Along each side of a towing model, an upper and a lower shell butt together at the shaft plane, z 0, and need a common backing from the nose to about x 2,325 mm. Two backings are needed a year, one a side.

The shells are ABS. Their inner face lies 4 mm inside a body of tangent arcs, radius/end slope, starting square at x 0: 345/65, 265/25, 400/10, 1330/2.5, 6700/−2, 5330/−8, 8700/−10.5, 3000/−15, 1580/−27. M4 countersunk screws come through 15 mm above and below the seam, at x 16, 110, 240, then every 120 from 360 to 1,800, then 2,070, 2,180 and 2,290. Weldable aluminium frames at x 520, 880, 1,300, 1,726, 1,939 and 2,125 can be notched for it. A 12 mm fin stock crosses at x 1,900. It stands in fresh water, and the upper shell comes off often.

One bar must follow the hull, hold threads and join the frames. Aluminium 6061 welds to them and takes anodising afterwards. A 40 × 5 mm flat bar, bent one way only, is enough: its two edges follow the round skin 0.2 mm off, and the middle stands slightly clear. Elastic polyurethane fills that gap at the lower shell only; the upper edge stays dry, so that the upper shell comes off once its screws are out.

The 40 mm width puts both screw rows, 30 mm apart, 5 mm from the edges. The 5 mm thickness gives an M4 thread more than one diameter of engagement.

The 38 holes are not drilled beforehand. After welding, the shells are clamped on and guide the drill, so bending and welding errors do not shift the seam. This is done at the towing basin's temperature, and the screws go in from midships outward: ABS grows about 0.07 mm per metre and kelvin more than aluminium, so over the 1.14 m to either end 5 K off would put the end holes about 0.4 mm out, and the shells' 4.5 mm holes allow 0.25 mm. A 16 mm hole clears the fin stock by 2 mm all round. The bar is symmetrical about the seam, so the same piece turned over fits the other side.

The part in FreeCAD (millimetres):

```python
"""Seam strap."""

import math
import FreeCAD as App
import Part
from FreeCAD import Vector

HULL = [(345, 65), (265, 25), (400, 10), (1330, 2.5), (6700, -2), (5330, -8), (8700, -10.5), (3000, -15), (1580, -27)]
WALL = 4
BOND = 0.2  # gap to the skin: filled with elastic polyurethane at the lower shell, which the screws back up; dry at the upper shell
SEAM_STATIONS = [16, 110, 240, *range(360, 1801, 120), *range(2070, 2291, 110)]
SEAM_ROW = 15  # screws from the seam
STRAP_W, STRAP_T = 40, 5  # butt strap behind the seam
STRAP_KNOTS = [2, 10, 26, 48, 76, 110, 150, 200, 250, 320, 400, 500, 690, 930, 1170, 1410, 1650, 1885, 2010, 2125, 2230, 2320]
STOCK_HOLE = 16
FIN_FRAME_X = 1939
CASE_FRONT = 39
PLANE_X = FIN_FRAME_X - CASE_FRONT


def polar(r, angle):
    return r * math.cos(math.radians(angle)), r * math.sin(math.radians(angle))


def unit(v):
    return v * (1 / v.Length)


def drilled(holes):
    """Holes as (point, outward direction, diameter, depth)."""
    return [Part.makeCylinder(d / 2, depth + 3, at - way * depth, way) for at, way, d, depth in holes]


def outline(points):
    """The closed face through points (x, y) or (x, y, radius), the latter with their corners rounded."""
    spots, edges = [], []
    for k, (x, y, *radius) in enumerate(points):
        here = Vector(x, y, 0)
        if not radius:
            spots.append((here,))
            continue
        r = radius[0]
        back, on = (unit(Vector(*points[k + i][:2]) - here) for i in (-1, 1))
        half = math.acos(back.dot(on)) / 2
        leg = r / math.tan(half)
        middle = here + unit(back + on) * (r / math.sin(half) - r)
        spots.append((here + back * leg, middle, here + on * leg))
    for p, q in zip(spots, spots[1:] + spots[:1]):
        if len(p) == 3:
            edges.append(Part.Arc(*p).toShape())
        if (q[0] - p[-1]).Length > 1e-6:
            edges.append(Part.LineSegment(p[-1], q[0]).toShape())
    return Part.Face(Part.Wire(edges))


def arcs():
    """Each arc of the hull's profile: its centre, its radius, and the slope at its end."""
    here, slope = Vector(0, 0, 0), 90
    for r, end in HULL:
        centre = here - Vector(*polar(r, slope + 90))
        yield centre, r, end
        here, slope = centre + Vector(*polar(r, end + 90)), end


def hull_at(x, inset=0):
    """Radius of the hull at x, inset from its outside, and its slope."""
    for centre, r, end in arcs():
        if x <= centre.x + polar(r - inset, end + 90)[0]:
            up = math.sqrt((r - inset) ** 2 - (x - centre.x) ** 2)
            return centre.y + up, (centre.x - x) / up


def skin(x, z, side):
    """The point on the hull at x and z, and the direction out of it."""
    r, slope = hull_at(x)
    y = side * math.sqrt(r * r - z * z)
    return Vector(x, y, z), unit(Vector(-slope * r, y, z))


def strap_line(x, inward):
    """Point and heading of the seam strap, whose edges lie against the inside of the skin."""
    r, slope = hull_at(x + WALL, WALL)
    y = math.sqrt(r * r - STRAP_W ** 2 / 4)
    way = unit(Vector(y, r * slope, 0))
    return Vector(x + WALL, y, 0) + way.cross(Vector(0, 0, BOND + inward)), way


def strap_path():
    """The strap's middle line: one rolled arc between each two knots."""
    knots, path = [strap_line(x, STRAP_T / 2) for x in STRAP_KNOTS], []
    for (a, u), (b, v) in zip(knots, knots[1:]):
        corner = a + u * ((b - a).cross(v).z / u.cross(v).z)
        leg = min((corner - a).Length, (b - corner).Length) - 0.1
        path.append((corner.x, corner.y, leg / math.tan(math.acos(u.dot(v)) / 2)))
    first, last = knots[0][0], knots[-1][0]
    return [(first.x, first.y), *path, (last.x, last.y)]


def bent_bar(path, t):
    """The side view of a flat bar along a middle line of points (x, y, radius)."""
    sides = []
    for way in (1, -1):
        side = []
        for k, (x, y, *r) in enumerate(path):
            here = Vector(x, y, 0)
            u = unit(here - Vector(*path[k - 1][:2])) if k else unit(Vector(*path[1][:2]) - here)
            v = unit(Vector(*path[k + 1][:2]) - here) if r else u
            p = here + (u + v).cross(Vector(0, 0, way * t / 2 / (1 + u.dot(v))))
            side.append((p.x, p.y, *(q + way * math.copysign(t / 2, u.cross(v).z) for q in r)))
        sides += side[::way]
    return outline(sides)


def strap_holes():
    holes = []
    for x in SEAM_STATIONS:
        for row in (1, -1):
            at, out = skin(x, row * SEAM_ROW, 1)
            holes.append((at - out * WALL, out, 4, STRAP_T + 3))  # tapped M4
    holes.append((Vector(PLANE_X, hull_at(PLANE_X, WALL)[0], 0), Vector(0, 1, 0), STOCK_HOLE, 2 * STRAP_T))
    return holes


profile = bent_bar(strap_path(), STRAP_T)
profile.translate(Vector(0, 0, -STRAP_W / 2))
strap = profile.extrude(Vector(0, 0, STRAP_W))
strap = strap.cut(drilled(strap_holes()))

result = strap
Part.show(result)
```
